- Job: support the outer end of the bolt through which an actuator turns a mower's lift shaft. A crank plate supports the inner end.
- Datum: the bolt's axis, on the actuator's centre line; y rearward, z up.
- The lift shaft's cross bar, a steel tube of 20 mm diameter, runs parallel to the bolt at y = -17, z = 59. The ear is fixed to it.
- Bolt: M8, plain shank. The crank's mid-plane lies 31 mm inboard of the centre line, and the ear's 13 mm outboard.
- The actuator's nose, 31 mm across with its rim rounded to 2.5 mm, comes to 18 mm from the bolt when the rod is fully in. The actuator then stands at 74° to the line from bolt to bar.
- Load: 2,500 N at rest, at worst square to the line from bolt to bar.
- Quantity 1,200 a year; outdoors, wet.

The ear sits closer to the actuator than the crank does, so it takes 31/44 of the load: 1,760 N. It acts as a short cantilever from the bar, 61 mm away.

I cut it from 6 mm S235 plate by laser and weld it round the bar. The outline is 34 mm wide at the bar and 38 mm at the bolt. Just below the bar's boss the lever is 44 mm, so the stress is 1,760 × 44 / (6 × 35² / 6) = 63 MPa.

The extra width at the bolt lies on the side away from the actuator. Toward the actuator the edge starts 12 mm from the bolt's axis and leans out to the bar's boss. With the rod fully in, it clears the nose's rim by only about 1.6 mm.

The bar's hole is 20.3 mm, so the ear slides on for welding. The bolt's hole is finished at 8.2 mm after welding.

CAD program (build123d, mm):

```python
"""Lift ear. Its origin is the lift shaft's pivot, in the middle of the plate; the bolt's axis is at PUSH_PIN (y, z)."""

import math
from build123d import *

LINK_T = 6  # thickness of the plate
PUSH_PIN = (20, 58)
BAR_AT = (3, 117)
PIN_BOSS_R = 12
BAR_BOSS_R = 17
BAR_D = 20
PIN_HOLE = 8.2


def polar(r, degrees, centre=(0, 0)):
    return centre[0] + r * math.cos(math.radians(degrees)), centre[1] + r * math.sin(math.radians(degrees))


def wrap(*circles):
    """The outline drawn anticlockwise round circles (x, y, r). r = 0 is a corner, and a negative r a hollow."""
    normals = []
    for (x0, y0, r0), (x1, y1, r1) in zip(circles, circles[1:] + circles[:1]):
        normals.append(math.degrees(math.atan2(y1 - y0, x1 - x0) - math.acos((r0 - r1) / math.hypot(x1 - x0, y1 - y0))))
    edges = []
    for k, (x, y, r) in enumerate(circles):
        come, leave, (x1, y1, r1) = normals[k - 1], normals[k], circles[(k + 1) % len(circles)]
        if r:
            turn = (leave - come) % 360 if r > 0 else -((come - leave) % 360)
            edges.append(Edge.make_three_point_arc(*[polar(r, come + turn * f, (x, y)) for f in (0, 0.5, 1)]))
        edges.append(Edge.make_line(polar(r, leave, (x, y)), polar(r1, leave, (x1, y1))))
    return Face(Wire(edges))


with BuildPart() as ear:
    with BuildSketch(Plane.YZ):
        add(wrap((*BAR_AT, BAR_BOSS_R), (PUSH_PIN[0] - 14, PUSH_PIN[1], PIN_BOSS_R), (*PUSH_PIN, PIN_BOSS_R)))
        for at, d in ((PUSH_PIN, PIN_HOLE), (BAR_AT, BAR_D + 0.3)):
            with Locations(at):
                Circle(d / 2, mode=Mode.SUBTRACT)
    extrude(amount=LINK_T / 2, both=True)

result = ear.part
```
